One sheet of the stator core in a slow, direct-drive wheel motor. Angles are measured about the motor's axis.

- Outside it, 30 magnets turn with their faces at radius 52.5. The air gap should be 0.5 mm.
- Inside it, the carrier is 63.95 across, with a flat 30.975 from the axis at 180°.
- 27 coils, one round each tooth, have 20 turns of 0.95 mm wire. They are wound in place, through the slot mouths.
- Three Hall sensors, 4.1 mm wide, stand between tooth tips at 0°, +40° and -40°, centred on radius 51.
- 48 sheets, bonded together, make a stack 25 mm high.
- Top speed is 150 rpm; peak torque is 14 N m.
- A sheet put in upside down must do no harm.

Yearly need: 19,200 sheets.

At 150 rpm, 15 pole pairs give only 37.5 Hz, so ordinary 0.5 mm M400-50A sheet keeps iron loss low. At 19,200 a year a stamping die is justified, and it repeats the bore and the teeth from sheet to sheet.

The outside radius is 52 mm, for the 0.5 mm gap. The teeth are parallel, 5 mm wide, so their flux density stays even along their length. The yoke is also 5 mm, although it carries only about half a tooth's flux. That leaves some 63 mm² in each slot for 40 wires of 0.71 mm², a fill of 45%, which winding in place can reach.

Slot mouths are 2.4 mm, wide enough to pass the wire. Three of them are opened to 4.2 mm for the Hall sensors.

The bore's flat lies on a tooth's centre line, and the wide mouths lie evenly about the same line. A sheet turned over is therefore the same sheet.

CAD program (CadQuery, mm):

```python
"""Lamination."""

import math
import cadquery as cq

TEETH = 27
LAMINATION_T = 0.5
STATOR_R, TIP_R, YOKE_R, STATOR_BORE_R, STATOR_FLAT = 52, 50, 37, 32, 31
TOOTH_W = 5
SLOT_MOUTH = 2.4
HALL_MOUTH = 4.2
HALL_SLOTS = (-3, 0, 3)  # three slots apart: 120 electrical degrees


def slot_corners(k):
    """Slot k, between two parallel-sided teeth, from its floor out through its mouth."""
    mouth = HALL_MOUTH if k in [h % TEETH for h in HALL_SLOTS] else SLOT_MOUTH
    half = math.pi / TEETH
    side = [(r, r * math.tan(half) - TOOTH_W / 2 / math.cos(half)) for r in (YOKE_R, TIP_R - 0.6)]
    side += [(TIP_R, mouth / 2), (STATOR_R + 1, mouth / 2)]
    turn = 2 * half * k
    return [
        (x * math.cos(turn) - y * math.sin(turn), x * math.sin(turn) + y * math.cos(turn))
        for x, y in [*side, *[(x, -y) for x, y in side[::-1]]]
    ]


def stator_bore():
    """The flat lies on the teeth's line of symmetry, so a sheet that is turned over is the same sheet."""
    y = math.sqrt(STATOR_BORE_R**2 - STATOR_FLAT**2)
    return (
        cq.Workplane("XY")
        .moveTo(-STATOR_FLAT, -y)
        .threePointArc((STATOR_BORE_R, 0), (-STATOR_FLAT, y))
        .close()
        .extrude(LAMINATION_T)
    )


slots = cq.Workplane("XY")
for k in range(TEETH):
    slots = slots.polyline(slot_corners(k)).close()
slots = slots.extrude(LAMINATION_T)

lamination = cq.Workplane("XY").circle(STATOR_R).extrude(LAMINATION_T).cut(stator_bore()).cut(slots)

result = lamination
```
